The dust and water container of a floor robot slides forward into a bay, must lock there by itself, and comes free when a thumb presses down at the rear. The part moves in an upright shaft of the container. Heights are from the floor, distances from the shaft's centre. The shaft is 40 x 24 mm at its mouth, z 65.5; its floor, from z 20 to 22, has a 6.75 mm hole. The bay's roof is at z 66 and 2 mm thick, with a window 15 mm wide from 3.95 to 8.4 mm ahead of the centre. Behind the shaft a thumb recess, 32 mm wide, has its floor at z 46, and the robot's outside lies 22 mm behind the centre. A spring 10 mm across stands on the shaft's floor: 3.2 N at 41.4 mm, 4.4 N at 37.4. The container pulls back with up to 15 N. 60,000 a year.

Locking by itself asks for a tooth with a ramp on the side that enters first. It is 14 mm wide and rises 2 mm into the window. Its rear face is upright, 0.05 mm from the window's edge, so the container has little play to rattle in; its front slopes at about 39° and pushes the latch down on the way in. The 15 N bears on 14 x 2 mm, about 0.5 MPa, so moulded ABS is ample.

A latch that tilts would let the tooth slip. A hollow cap, 15 mm high with 1.6 mm walls, fits closely in the shaft, and a long stem runs in the hole 28 mm below it. The spring sits round the stem, under the cap's roof.

The thumb tab is 2 mm thick and lands on the recess floor after 4 mm, which takes the tooth 2 mm clear of the roof. A screw and washer in the stem's end keep the latch in. The stem is cored from the top to avoid a thick section.

The part in build123d (millimetres):

```python
"""Latch."""

import math
from build123d import *

DRAFT = 0.6
PILOT = 2.3
REAR_R = 158
BOX_TOP = 65.5
LATCH_Y = -136
LATCH_SHAFT = (40, 24)
LATCH_FLOOR = 20
LATCH_TOOTH_Y = -130
STEM_OD = 7


def disc(d, x=0, y=0):
    with BuildSketch() as sketch:
        with Locations((x, y)):
            Circle(d / 2)
    return sketch.sketch


def discs(d, places):
    return [disc(d, *place) for place in places]


def poly(points, r=0):
    area = sum(a[0] * b[1] - a[1] * b[0] for a, b in zip(points, [*points[1:], points[0]]))
    with BuildSketch() as sketch:
        Polygon(*(points if area > 0 else points[::-1]), align=None)
        if r:
            fillet(sketch.vertices(), r)
    return sketch.sketch


def rect(x0, x1, y0, y1, r=0):
    return poly([(x0, y0), (x1, y0), (x1, y1), (x0, y1)], r)


def tile(w, h, x=0, y=0, r=0):
    return rect(x - w / 2, x + w / 2, y - h / 2, y + h / 2, r)


def taper(shapes, z0, z1, draft=DRAFT):
    """Solids of the outlines, true at z0 and narrowing toward z1; up to 3 mm high they stay straight."""
    solids, way = [], math.copysign(1, z1 - z0)
    for shape in shapes if isinstance(shapes, list) else [shapes]:
        for face in shape.faces():
            solid = Solid.extrude(face.moved(Location((0, 0, z0))), (0, 0, z1 - z0))
            if draft and abs(z1 - z0) > 3:
                walls = [f for f in solid.faces() if abs(f.normal_at().Z) < 0.01]
                solid = solid.draft(walls, Plane((0, 0, z0), z_dir=(0, 0, way)), draft)
            solids.append(solid)
    return solids


def block(shape, z0, z1, draft=DRAFT):
    return taper(shape, z0, z1, draft)[0]


def across(profile, x0, x1):
    """A side profile, drawn as (y, z), run from x0 to x1."""
    return Plane.YZ * block(profile, x0, x1, 0)


def pad(shapes, z0, z1, draft=DRAFT):
    add(taper(shapes, z0, z1, draft))


def pocket(shapes, z0, z1, draft=DRAFT):
    add(taper(shapes, z0, z1, draft), mode=Mode.SUBTRACT)


def holes(d, places, z0, z1):
    pocket(discs(d, places), z0, z1, 0)


def cut(solids):
    add(solids, mode=Mode.SUBTRACT)


def latch_room(t=0):
    w, h = LATCH_SHAFT
    return block(tile(w - 0.8 - 2 * t, h - 0.62 - 2 * t, 0, 0, 2.8 - t), 50, BOX_TOP - 0.5 - t)


top, y = BOX_TOP - 0.5, LATCH_TOOTH_Y - LATCH_Y
with BuildPart() as latch:
    add(latch_room())
    pad(Pos(0, -LATCH_Y) * (rect(-15, 15, -165, LATCH_Y - 5) & disc(2 * REAR_R - 1.4)), 50, 52)  # thumb tab
    cut(latch_room(1.6))
    pad(disc(STEM_OD + 0.35), top - 1, LATCH_FLOOR)
    add(across(poly([(y - 2, top - 1), (y - 2, top + 3), (y - 1.2, top + 3), (y + 2, top + 0.4), (y + 2, top - 1)]), -7, 7))  # tooth, with its lead-in
    pocket(disc(4), top, LATCH_FLOOR + 10)
    holes(PILOT, [(0, 0)], LATCH_FLOOR, top - 5)

result = latch.part
```
